- One contact of a seven-way signal socket on a servo motor. It joins the cable's plug to a soldered lead inside.
- Datum: underside of the socket's base, z toward the plug.
- Plug: its contact takes a round pin 0.6 mm thick. The pin should end about 1 mm below the socket's rim, which is at z 6.2.
- Socket: plastic from z 0.6 to 1.6 is moulded round the pin and must hold it when the plug is pushed in or pulled off.
- Inside: a 0.6 mm lead is soldered on below z 0, where at least 2 mm of pin is wanted.
- The nearest contact stands 2 mm away, centre to centre.
- Carries 5 V and up to 0.2 A, at about 100 °C.
- 700,000 a year.

A round pin with one thicker place is a job for cold heading: brass wire is cut and upset at a high rate with hardly any waste. Gilding keeps contact resistance low at signal level.

The pin is 0.6 mm thick and 7.5 mm long. It runs from z −2.3, which gives the lead 2.3 mm to be soldered on, up to z 5.2, 1 mm below the rim.

Only 1 mm of plastic holds it, so a smooth pin could creep under repeated plugging. A collar 0.8 mm across and 0.3 mm thick sits in the middle of that layer, with 0.35 mm of plastic on each side, and locks the pin both ways. To the next collar 1.2 mm remain.

Both ends taper to 0.3 mm over the last 0.15 mm, so that the pin enters the plug's contact easily.

The model, in CadQuery:

```python
"""Encoder pin. Here z starts at the pin's soldered end, 2.3 below the underside of the socket's base."""

import cadquery as cq

PIN_D = 0.6
PIN_POINT = 0.15
PIN_COLLAR_D, PIN_COLLAR_T = 0.8, 0.3
SOCKET_FLOOR = 1.8
WAY_SIZE = (1, 1, 0.2)
ENCODER_PIN_L = 7.5
ENCODER_TAIL_Z = -2.3
WELL_H = 0.6
ENCODER_COLLAR_Z = (WELL_H + SOCKET_FLOOR - WAY_SIZE[2] - PIN_COLLAR_T) / 2 - ENCODER_TAIL_Z

length = ENCODER_PIN_L
collar_z = ENCODER_COLLAR_Z

collar = cq.Workplane("XY", origin=(0, 0, collar_z)).circle(PIN_COLLAR_D / 2).extrude(PIN_COLLAR_T)
contact = (
    cq.Workplane("XY")
    .circle(PIN_D / 2)
    .extrude(length)
    .edges("%CIRCLE")
    .chamfer(PIN_POINT)
    .union(collar)
)

result = contact
```
